A splash shield is screwed to the side of a crawler that cuts steel with abrasive waterjet. This part holds the shield off the wall at each of its screws.

- Against the wall it stands on a milled spot, 10 mm across.
- Round caps on the same wall stand 4 mm out from the plane of that spot. The shield's back must clear them by at least 1 mm.
- The shield is 5 mm thick in all. Its back is phenolic laminate with 5.5 mm holes.
- The screw is M5 x 18, with a clamp force of 1.5 kN. At least 7 mm of it must reach into the wall.
- Constant wet grit.
- Three per crawler, 600 a year.

The length is boxed in from both sides. The caps and their clearance ask for at least 5 mm. The screw allows 18 - 5 - 7 = 6 mm at most. I take 5.5 mm, which leaves 1.5 mm over the caps and 7.5 mm of screw in the wall.

The outside is 8 mm, so the part drops into the 10 mm spot with 1 mm all round and needs no aligning. Its bore of 5.3 mm follows the M5 screw. On the laminate, the softer neighbour, the ring bears on about 22 mm² between the 5.5 mm hole and its own broken edge, so 1.5 kN gives some 70 MPa.

It is turned from 303 stainless bar, since it stands in the spray for good. The outer corners are broken by 0.2 mm, so that they don't cut into the laminate.

The part in build123d (millimetres):

```python
"""Shield spacer."""

from math import hypot
from build123d import *

SHIELD_GAP = 5.5


def corners(*points):
    """A turned outline from (diameter, z) corners; a third number breaks that corner."""
    out = []
    for k, (d, z, *edge) in enumerate(points):
        if not edge:
            out.append((d, z))
            continue
        for other in (points[k - 1], points[k + 1]):
            run = hypot((other[0] - d) / 2, other[1] - z)
            out.append((d + (other[0] - d) * edge[0] / run, z + (other[1] - z) * edge[0] / run))
    return out


def half_section(*outlines):
    """The sketch to revolve about Z."""
    points = [(d / 2, z) for outline in outlines for d, z in outline]
    points = [p for k, p in enumerate(points) if p != points[k - 1]]
    return Plane.XZ * Face(Wire.make_polygon(points))


SPACER = corners((5.3, 0), (8, 0, 0.2), (8, SHIELD_GAP, 0.2), (5.3, SHIELD_GAP))

with BuildPart() as part:
    revolve(half_section(SPACER))

result = part.part
```
